Drawer fronts on our Georgian-style desk have a fine raised bead round their edges, to frame the front and take the knocks. This is the upright piece at each end of the two lowest fronts, so four in a desk and 400 a year.

The front is solid walnut, 200.5 wide and 163 high, with its grain running across the desk. A rebate 3 wide and 6 deep runs all round its outer face. Matching pieces lie along the top and bottom edges and meet this one at the corners. The drawer has only 0.75 of play on each side, so nothing may stand out beyond the ends of the front. Across its grain, the front can change by up to 1.8 mm in height over a year.

The bead must fill the rebate and still catch the light, so it is a walnut strip 3 wide that sits 6 deep and stands 1.5 proud. The proud part is a half round of 1.5 radius: full width at the face, with no sharp edge to chip. Its outer side is flush with the end of the front, which keeps the drawer's side play.

The strip is nosed in long lengths and cut on the saw. Both ends are mitred, 163 long on the outside and 157 inside, so the rounded profile turns the corner cleanly into the top and bottom pieces.

One weakness comes with an upright bead on this front. Its grain runs along it and it keeps its length, while the front behind it grows and shrinks. The glue has to hold that difference, and the mitres may open slightly in a damp summer, when the front grows. In a dry winter they are pressed together.

The part in OpenSCAD (millimetres):

```openscad
// Low end bead.

$fn = 96;

T = 16;
LOW_H = 165;
DEEP_GAP = 2;  // over a deep front
BEAD_W = 3;
BEAD_SUNK = 6;

length = LOW_H - DEEP_GAP;
eps = 0.01;

module bead_section() {
    translate([0, -BEAD_SUNK])
        square([BEAD_W, BEAD_SUNK]);
    translate([BEAD_W / 2, 0])
        circle(d = BEAD_W);
}

// A moulding along X. Both ends shrink with Y.
module mitres() {
    linear_extrude(2 * T, center = true)
        polygon([
            [-length / 2 - eps, -eps],
            [length / 2 + eps, -eps],
            [length / 2 - BEAD_W - eps, BEAD_W + eps],
            [-length / 2 + BEAD_W + eps, BEAD_W + eps],
        ]);
}

intersection() {
    rotate([90, 0, 90])
        linear_extrude(length + 2 * BEAD_W, center = true)
            bead_section();
    mitres();
}
```
